Inside a robot's forearm, a bundle of eight cables and air lines twists by ±190 degrees as the forearm rolls. Its front end must be held still here, so that no twist reaches the plugs beyond.

Measure from the forearm's long axis. The bundle runs parallel to it, 31 mm below, in a rubber bush of 17.4 mm outside diameter, before it is pressed in, and 10 mm length. Above is a motor whose underside is 20 mm below the axis; the housing's floor is 43 mm below. The nearest fixing face is the outside of the right wall, 44 mm to the side, with two M4 threads 29 mm below the axis and 26 mm apart. Between them a slot 17 mm wide leads inward, ending 29 mm below the axis; above it the wall has a 45 mm opening. It is dry inside. 300 a year.

The bundle is 44 mm from the nearest fixing face, with a motor close above, so the clamp is an eye on a slim arm that reaches in through the slot. Printing it in PA12 makes foot, arm and eye in one piece without a mould, which suits 300 a year.

The eye has a 17 mm bore, which squeezes the bush by 0.4 mm, and is 21 mm outside. It fits between motor and floor with 0.5 mm above and about 1.5 mm below. It is 10 mm long, so it grips the bush over its full length.

The arm is 10 mm wide and 5 mm high. It passes the 17 mm slot freely and runs 2 mm under the motor. The eye goes in through the larger opening, before the motor is fitted, and is then lowered into place. A foot of 36 × 12 × 3 mm spreads the load on the wall under two M4 screws.

CAD program (CadQuery, mm):

```python
"""R clamp. Its foot is screwed to the outside of the forearm's right wall at z = 0. Its arm reaches in through the slot under the motor, and holds the bundle's bush.

x runs along the forearm, y up and z outward from the wall. The origin lies 28 below the forearm's long axis."""

import cadquery as cq

CLEARANCE = {3: 3.4, 4: 4.5, 5: 5.5, 6: 6.6}

MOTOR_FACE = 44
BUNDLE_CLAMP, BUNDLE_DROP = (21, 10), 31  # the eye under the motor, where the bundle's twist ends: diameter, length; under the forearm's long axis
BUNDLE_CLAMP_FOOT, BUNDLE_CLAMP_SCREWS = (36, 12, 3, 28), [(13, -1), (-13, -1)]  # length, width, thickness, under the forearm's long axis

R_TUBE = (19, 17)

(length, width, thickness, drop), (d, long) = BUNDLE_CLAMP_FOOT, BUNDLE_CLAMP

foot = (
    cq.Workplane("XY")
    .box(length, width, thickness, centered=(True, True, False))
    .edges("|Z")
    .fillet(4)
)
arm = (
    cq.Workplane("XY", origin=(0, width / 2 - 2.5, -MOTOR_FACE))
    .box(long, 5, MOTOR_FACE, centered=(True, True, False))
    .edges("|Z")
    .fillet(1)
)
eye = cq.Workplane("YZ", origin=(-long / 2, drop - BUNDLE_DROP, -MOTOR_FACE))
screws = (
    cq.Workplane("XY")
    .pushPoints(BUNDLE_CLAMP_SCREWS)
    .circle(CLEARANCE[4] / 2)
    .extrude(thickness)
)

result = (
    foot.union(arm)
    .union(eye.circle(d / 2).extrude(long))
    .cut(eye.circle(R_TUBE[1] / 2).extrude(long))
    .cut(screws)
)
```
